Behind the beam of a gantry runs a 15 mm drive shaft, and this part holds one of its bearings. The shaft's axis lies 66 mm from the beam's flat back. The beam has M6 threads 27 above and 27 below the axis. The bearing is 32 across and 9 wide, and must be held against moving along the shaft in one direction. A belt beside the end bearing can load it with about 800 N, mostly up or down. A sheet guard leaves 36 mm above the axis and 32 behind it. At the end bearing, the truck that carries the beam leaves 34 below the axis. The air carries glass dust. Each machine has three, so 120 are made a year.

At 120 a year a casting pattern isn't needed: the block is milled from 14 mm aluminium plate in two set-ups. It has a foot 66 high and 12 thick, a neck 24 high, and a ring 42 across that leaves 5 mm round the bearing.

The belt bends the neck most at the foot: 800 × 54 = 43 N m on a 24 × 14 section, or 32 MPa. Radii of 7 and 8 ease the corners and suit an ordinary end mill.

The bearing is pressed into a seat 9 deep against a shoulder with a 28 mm hole, which the shaft passes freely. Turning a block round makes its shoulder hold the other way. Two M6 screws go through the foot into the beam. The ring ends 21 behind the axis and the foot 33 above it, both inside the guard. The foot also ends 33 below the axis, which clears the truck by 1.

The model, in build123d:

```python
"""Bearing block."""

from functools import cache
from build123d import *

RIGHT = (1, 0, 0)
UP = (0, 0, 1)
CLEARANCE = {3: 3.4, 4: 4.5, 5: 5.5, 6: 6.6, 8: 9}
LEAD_IN = 0.5
BEAM_D = 80
BEARING_D = 32
BEARING_W = 9
BEARING_SEAT = BEARING_D - 0.02
ARM_R = 21
CROSS_Y = 146
BLOCK_T = 14
BLOCK_H = 66
BLOCK_FOOT = 12
BLOCK_BOLT = 27
HANGING = (Align.CENTER, Align.CENTER, Align.MAX)


def facing(way, *points):
    """Places at the points, with their z axis out of the face."""
    return [Location(Plane(point, z_dir=way)) for point in points]


def bore(places, d, depth):
    with Locations(*places):
        Cylinder(d / 2, depth, align=HANGING, mode=Mode.SUBTRACT)


def bevel(places, d, mouth):
    with Locations(*places):
        Cone(d / 2, mouth / 2, (mouth - d) / 2, align=HANGING, mode=Mode.SUBTRACT)


def seat(places, d, depth):
    """A bore with a lead-in; the bearing's is 32 N7, drawn at its middle size."""
    bore(places, d, depth)
    bevel(places, d, d + 2 * LEAD_IN)


def outline(points, radius=0, plane=Plane.XY):
    """A polygon with rounded corners; a third number gives a corner a radius of its own."""
    with BuildSketch(plane) as sketch:
        with BuildLine():
            Polyline([p[:2] for p in points], close=True)
        make_face()
        for x, y, r in ((*p, radius)[:3] for p in points):
            if r:
                fillet(sketch.vertices().sort_by_distance((x, y, 0))[0], r)
    return sketch.sketch


BLOCK_BASE = BEAM_D - CROSS_Y
BLOCK_SCREWS = facing(RIGHT, *[(BLOCK_BASE + BLOCK_FOOT, s * BLOCK_BOLT, -BLOCK_T / 2) for s in (-1, 1)])


@cache
def make_bearing_block():
    """Holds the drive shaft off the back of the beam; origin on the shaft's axis, at the mouth of the bearing seat.
    The shaft runs along z, the beam lies toward -x, and the block's height is along y."""
    x0, x1, h, neck = BLOCK_BASE, BLOCK_BASE + BLOCK_FOOT, BLOCK_H / 2, 12
    with BuildPart() as p:
        with BuildSketch() as sketch:
            add(outline([(x0, -h, 1), (x1, -h, 2), (x1, -neck), (0, -neck, 0), (0, neck, 0), (x1, neck), (x1, h, 2), (x0, h, 1)], 7))
            Circle(ARM_R)
            fillet(sketch.vertices().filter_by(lambda v: -ARM_R < v.X < 0), 8)
        extrude(amount=-BLOCK_T)
        seat(facing(UP, (0, 0, 0)), BEARING_SEAT, BEARING_W)
        bore(facing(UP, (0, 0, 0)), BEARING_D - 4, BLOCK_T)
        bore(BLOCK_SCREWS, CLEARANCE[6], BLOCK_FOOT)
    return p.part


result = make_bearing_block()
```
